A belt axis has four motor openings and uses one. The other three need a lid that a fitter can push in by hand and prise out again.

- Opening, in an aluminium housing: 80.0 diameter, 3.1 deep.
- At its floor the opening widens to 81.6 over a height of 1.0.
- The floor has a 75 mm bore in the middle. A shaft end turns 0.9 below the floor and must not be touched.
- The lid may not stand out of the opening.
- Keeps out fingers and coarse dirt, down to 1 mm (IP40; fine dust may pass); no load.
- -10 to 60 °C, fitted at about 20 °C.
- 6,000 a year.

A lid that snaps in by hand wants a soft plastic, and LDPE gives way easily. Its price is heat: up to 60 °C an 80 mm disc grows about 0.5 mm more than the aluminium around it.

So the disc is 79.2 across and stays free of the wall, and flat, when hot. Holding is left to a bead of 80.9, which lies in the wider part of the opening. Hot, it grows to about 81.4 and still has room. At -10 °C it shrinks to about 80.5 and still catches behind the 80 mm edge.

The wall thins from 1.8 in the middle to 0.8 at the rim, where the disc must flex to snap. A rim 0.6 wide carries the bead. At 2.4 high the disc lies 0.7 below the housing's face. It is moulded with the parting line on the bead and the gate on the hidden side.

The model, in CadQuery:

```python
"""Cover disc."""

import cadquery as cq

RELIEF_W = 1
DISC_D, DISC_RIM_H = 79.2, 2.4  # stays clear of the recess's wall, and flat, in a hot housing
DISC_WALL = (1.8, 0.8)  # in the middle, and at the rim where it gives
DISC_RIM_W, DISC_BEAD_D, DISC_BEAD_Z, DISC_GATE_D = 0.6, 80.9, 0.6, 2.4  # the bead still catches in frost
ROOT_R = 0.5

r, bead = DISC_D / 2, DISC_BEAD_D / 2
middle, rim = (DISC_RIM_H - wall for wall in DISC_WALL)
disc = (
    cq.Workplane("XZ")  # the bead leads in, and snaps into the recess's relief; the pad in the middle is the gate
    .polyline([(0, 0), (DISC_GATE_D / 2, 0), (DISC_GATE_D / 2, middle), (r - DISC_RIM_W, rim), (r - DISC_RIM_W, 0), (r, 0), (bead, DISC_BEAD_Z),
               (bead, RELIEF_W - 0.15), (r, RELIEF_W), (r, DISC_RIM_H), (0, DISC_RIM_H)])
    .close()
    .revolve(360, (0, 0, 0), (0, 1, 0))
    .edges("%CIRCLE")
    .filter(lambda e: e.radius() < r - 0.1 and 0.1 < e.Center().z < DISC_RIM_H - 0.1)
    .fillet(ROOT_R)
)

result = disc
```
